Two of these per toy, 200,000 a year: the end contact that joins an AA cell to its lead. The same piece must serve at a plus pole and at a minus pole.

It stands against the end wall of a plastic bay. Measured from the bay's floor, the cell's axis is 7.35 mm out. The floor is 1.2 mm thick and has a slot of 3.1 x 0.42 mm against the end wall. The lead is soldered on behind the floor.

At the plus end, plastic shoulders 9.4 mm apart rise 1.35 mm from the end wall to keep a reversed cell away. A plus pole is at least 1 mm high. At the minus end a conical spring is soldered on; its base is 8.2 mm outside and 7.0 inside, and it presses with up to about 7 N. Current is 0.65 A at most. Customers change cells often, so the contact must not pull out or corrode.

A flat plate with one raised spot covers both duties, so I stamp it from 0.3 mm DC01 strip in a progressive die and nickel plate it against corrosion.

The plate is 9 mm wide, to pass between the shoulders, and 12 mm long. A round button, 6 mm across its top and 0.4 high, is embossed on the cell's axis. With the plate 0.05 mm off the wall, its top stands 0.75 mm out, 0.6 behind the shoulders, so a plus pole of 1 mm reaches it and a flat cell end does not. At the minus end the same button, 6.8 mm at its foot, centres the spring's 7 mm base for soldering.

A tang 3 mm wide goes through the floor. Once in place it is bent over by 75 degrees at 0.8 mm radius, which leaves a 2 mm leg. That holds the plate in without a further part, and the lead is soldered to it.

CAD program (CadQuery, mm):

```python
"""Terminal contact, drawn with its tang bent over.

The plate's outer edge lies on y = 0 and the bay's floor at y = 12. The plate's back, toward the end wall, is on z = 0, and the cell lies toward +z.
CELL_Y, BAY_FLOOR and CONTACT_Y are places in the toy.
"""

import math
import cadquery as cq

CELL_Y = -24.1
BAY_FLOOR = -16.75
BAY_WALL = 1.2
STRIP_T = 0.3
CONTACT_W = 9
CONTACT_L = 12
BUTTON_D, BUTTON_H = 6, 0.4  # it meets a plus pole, or centres the spring at a minus pole
TANG_W, TANG_ANGLE, TANG_R, TANG_LEG = 3, 75, 0.8, 2  # the tang is bent over behind the floor of the bay
CONTACT_Y = BAY_FLOOR - CONTACT_L

TANG_BEND = math.radians(TANG_ANGLE)
TANG_ROOT = CONTACT_L + BAY_WALL
BUTTON_Y = CELL_Y - CONTACT_Y


def on_bend(root, radius, depth, angle, run=0):
    """A point (y, z) of a strip that bends up at its root, so deep under its inner face."""
    r = radius + depth
    return root + r * math.sin(angle) + run * math.cos(angle), radius + STRIP_T - r * math.cos(angle) + run * math.sin(angle)


def bent_leg(width, root, radius, angle, length):
    return (
        cq.Workplane("YZ")
        .moveTo(*on_bend(root, radius, 0, 0))
        .threePointArc(on_bend(root, radius, 0, angle / 2), on_bend(root, radius, 0, angle))
        .lineTo(*on_bend(root, radius, 0, angle, length))
        .lineTo(*on_bend(root, radius, STRIP_T, angle, length))
        .lineTo(*on_bend(root, radius, STRIP_T, angle))
        .threePointArc(on_bend(root, radius, STRIP_T, angle / 2), on_bend(root, radius, STRIP_T, 0))
        .close()
        .extrude(width / 2, both=True)
    )


button = (
    cq.Workplane("XZ", origin=(0, BUTTON_Y, 0))
    .polyline([(0, 0), (BUTTON_D / 2 + BUTTON_H, 0), (BUTTON_D / 2, BUTTON_H), (0, BUTTON_H)])
    .close()
    .revolve(360, (0, 0), (0, 1))
)

result = (
    cq.Workplane("XY")
    .box(CONTACT_W, CONTACT_L, STRIP_T, centered=(True, False, False))
    .union(cq.Workplane("XY").box(TANG_W, TANG_ROOT, STRIP_T, centered=(True, False, False)))
    .union(button.translate((0, 0, STRIP_T)))
    .cut(button)
    .union(bent_leg(TANG_W, TANG_ROOT, TANG_R, TANG_BEND, TANG_LEG))
)
```
